- Carries a servo motor's rotor, brake hub and encoder, and drives the machine. Datum: mounting face, z rearward.
- Output: Ø35, z −79 to −3; square-ended key 10 × 8 × 60; M12 in the end.
- Seal lip: Ø45, z 1–9.
- Front bearing: bore 45, z 11.5–30.5, held both ways.
- Rotor: bore 48, z 43–93; key 14 × 9 × 32 at z 68.
- Brake hub: bore 40, z 105–127; key 12 × 8 × 20.
- Rear bearing: bore 30, z 140–156.
- Housing hole: Ø22, z 159–165.
- Encoder hub: bore 12, z 165.5–181; M4 end screw; 2 mm pin at z 167.5, in line with the keys.
- Loads: 1,764 N sideways at the tip, 588 N axial, 28.7 N m peak, 58 N m braking; 3,000 rpm.
- 4,000 a year.

The seats step down both ways from a 54 mm collar, so every part slides on from its own end. The collar's faces stop the front bearing and the rotor.

C45 is turned from bar, since it is strong enough and the seal's track can be induction-hardened. At the step behind the 35 mm end the tip load gives 1,764 N × 0.076 m = 134 N m, or 32 MPa. That leaves room for the notch effect of step and keyway.

Fits follow each job: 48.05 mm for the shrunk rotor, 45.01 and 30.01 for the bearings, 34.99 for the customer's coupling. All are ground with the shaft running on 60° centres in its two ends. A plain tapped hole would offer the grinder's points only the edge of its thread, so the M12 is countersunk to 16 mm and the M4 to 6 mm. That leaves 21.5 and 8.3 mm of thread.

The output keyway is 65.5 mm long: its round end takes 5 mm, so the square key still goes fully home. Circlip grooves hold the front bearing and the brake hub. All keyways and the pin's hole face one way, which ties the encoder to the rotor's poles.

The part in CadQuery (millimetres):

```python
"""Shaft."""

import math
import cadquery as cq

LEAD_IN = 0.5
TAP_DRILL = {2.5: 2.05, 3: 2.5, 4: 3.3, 5: 4.2, 6: 5.0, 10: 8.5, 12: 10.2}
PITCH = {2.5: 0.45, 3: 0.5, 4: 0.7, 5: 0.8, 6: 1.0, 10: 1.5, 12: 1.75}
FRONT_BEARING = (45, 85, 19)
FRONT_BEARING_AT = 11.5
RETAINER_AT = FRONT_BEARING_AT + FRONT_BEARING[2]
SHEET = 0.5
SHEETS = 84
STACK, STACK_AT = SHEET * SHEETS, 47
SHAFT_END, SHAFT_LENGTH, SHAFT_USABLE = 35, 79, 76
END_THREAD, TAIL_THREAD = 25, 10
END_CENTRE, TAIL_CENTRE = 16, 6  # mouths of the 60-degree centres that the shaft is ground on
OUTPUT_KEY = (10, 8, 60)
OUTPUT_KEYWAY = (5, 65.5)
COLLAR, CORE_SEAT, HUB_SEAT, TAIL = 54, 48, 40, 12
CORE_KEY, CORE_KEYWAY = (14, 9, 32), (5.5, 3.8)  # depth in the shaft and in the hub
HUB_KEY, HUB_KEYWAY = (12, 8, 20), (5, 3.3)
CIRCLIP_SLOT = 1.85
CIRCLIP_SINK = 2.5
REAR_BEARING, REAR_BEARING_AT = (30, 62, 16), 140  # 6206
NECK, NECK_END, TAIL_END = 20, 164, 181
DRIVE_PIN, DRIVE_PIN_AT, DRIVE_PIN_TIP = (2, 6), 167.5, 8.3  # clocks the encoder's hub to the keyways, and so to the poles
BALANCE_RING = 4
HUB_AT = 105
HUB_LENGTH = 22


def revolved(corners):
    """A half section (radius, z), revolved about z."""
    return cq.Workplane("XZ").polyline(corners).close().revolve(360, (0, 0, 0), (0, 1, 0))


def drill_depth(size, thread):
    """Depth of the tap drill's full diameter under a blind thread."""
    return thread + 2 * PITCH[size]


def tapped(size, thread):
    """A blind tapped hole, from z = 0 down."""
    core, deep = TAP_DRILL[size] / 2, drill_depth(size, thread)
    return revolved([(0, 0), (size / 2, 0), (size / 2, -thread), (core, -thread), (core, -deep), (0, -deep - core * math.tan(math.radians(20)))])


ROTOR_AT = STACK_AT - BALANCE_RING
ROTOR_END = STACK_AT + STACK + BALANCE_RING
HUB_END = HUB_AT + HUB_LENGTH
REAR_SEAT_END = REAR_BEARING_AT + REAR_BEARING[2] + 1
SEATS = {"end": (SHAFT_END - 0.01, -SHAFT_LENGTH, SHAFT_USABLE - SHAFT_LENGTH), "front": (FRONT_BEARING[0] + 0.01, 0.5, RETAINER_AT), "core": (CORE_SEAT + 0.05, ROTOR_AT, ROTOR_END + 1),
         "hub": (HUB_SEAT + 0.02, HUB_AT, REAR_BEARING_AT), "rear": (REAR_BEARING[0] + 0.01, REAR_BEARING_AT, REAR_SEAT_END), "tail": (TAIL - 0.02, NECK_END, TAIL_END)}
CIRCLIP_GROOVES = {"front": FRONT_BEARING_AT - CIRCLIP_SLOT, "hub": HUB_END}
KEYWAYS = [(SHAFT_END, OUTPUT_KEY[0], OUTPUT_KEYWAY[0], -SHAFT_LENGTH - OUTPUT_KEY[0], OUTPUT_KEYWAY[1] - SHAFT_LENGTH),  # seat, width, depth, from, to
           (CORE_SEAT, CORE_KEY[0], CORE_KEYWAY[0], STACK_AT + (STACK - CORE_KEY[2]) / 2, STACK_AT + (STACK + CORE_KEY[2]) / 2),
           (HUB_SEAT, HUB_KEY[0], HUB_KEYWAY[0], HUB_AT + (HUB_LENGTH - HUB_KEY[2]) / 2, HUB_AT + (HUB_LENGTH + HUB_KEY[2]) / 2)]


def shaft_profile():
    """Radius and station from the shaft's end to its tail."""
    (end, z0, z1), (front, z2, z3), (core, z4, z5), (hub, z6, z7), (rear, _, z8), (tail, z9, z10) = [(d / 2, a, b) for d, a, b in SEATS.values()]
    free = CORE_SEAT / 2 - 1
    return [(end - 1, z0), (end, z0 + 1), (end, z1), (front - 1.5, z1), (front, z2), (front, z3), (COLLAR / 2 - LEAD_IN, z3), (COLLAR / 2, z3 + LEAD_IN), (COLLAR / 2, z4 - LEAD_IN), (COLLAR / 2 - LEAD_IN, z4),
            (core, z4), (core, z5), (free, z5 + 3), (free, z6), (hub, z6), (hub, z7 - LEAD_IN), (hub - LEAD_IN, z7), (rear, z7), (rear, z8 - 1), (rear - LEAD_IN, z8), (NECK / 2, z8),
            (NECK / 2, z9 - LEAD_IN), (NECK / 2 - LEAD_IN, z9), (tail, z9), (tail, z10 - LEAD_IN), (tail - LEAD_IN, z10)]


def groove_floor(seat):
    return round(SEATS[seat][0]) - CIRCLIP_SINK


shaft = revolved([(0, -SHAFT_LENGTH), *shaft_profile(), (0, TAIL_END)])
for seat, z in CIRCLIP_GROOVES.items():
    shaft = shaft.cut(revolved([(groove_floor(seat) / 2, z), (COLLAR / 2, z), (COLLAR / 2, z + CIRCLIP_SLOT), (groove_floor(seat) / 2, z + CIRCLIP_SLOT)]))
for seat, width, depth, start, end in KEYWAYS:
    keyway = cq.Workplane("XZ", origin=(0, seat / 2 - depth, (start + end) / 2)).slot2D(end - start, width, 90).extrude(-2 * depth)
    shaft = shaft.cut(keyway)
shaft = shaft.cut(tapped(12, END_THREAD).rotate((0, 0, 0), (1, 0, 0), 180).translate((0, 0, -SHAFT_LENGTH)))
shaft = shaft.cut(tapped(4, TAIL_THREAD).translate((0, 0, TAIL_END)))
for mouth, z, way in ((END_CENTRE, -SHAFT_LENGTH, 1), (TAIL_CENTRE, TAIL_END, -1)):
    shaft = shaft.cut(revolved([(0, z), (mouth / 2, z), (0, z + way * mouth / 2 / math.tan(math.radians(30)))]))
shaft = shaft.cut(cq.Workplane("XZ", origin=(0, DRIVE_PIN_TIP, DRIVE_PIN_AT)).circle(DRIVE_PIN[0] / 2).extrude(DRIVE_PIN[1]))

result = shaft
```
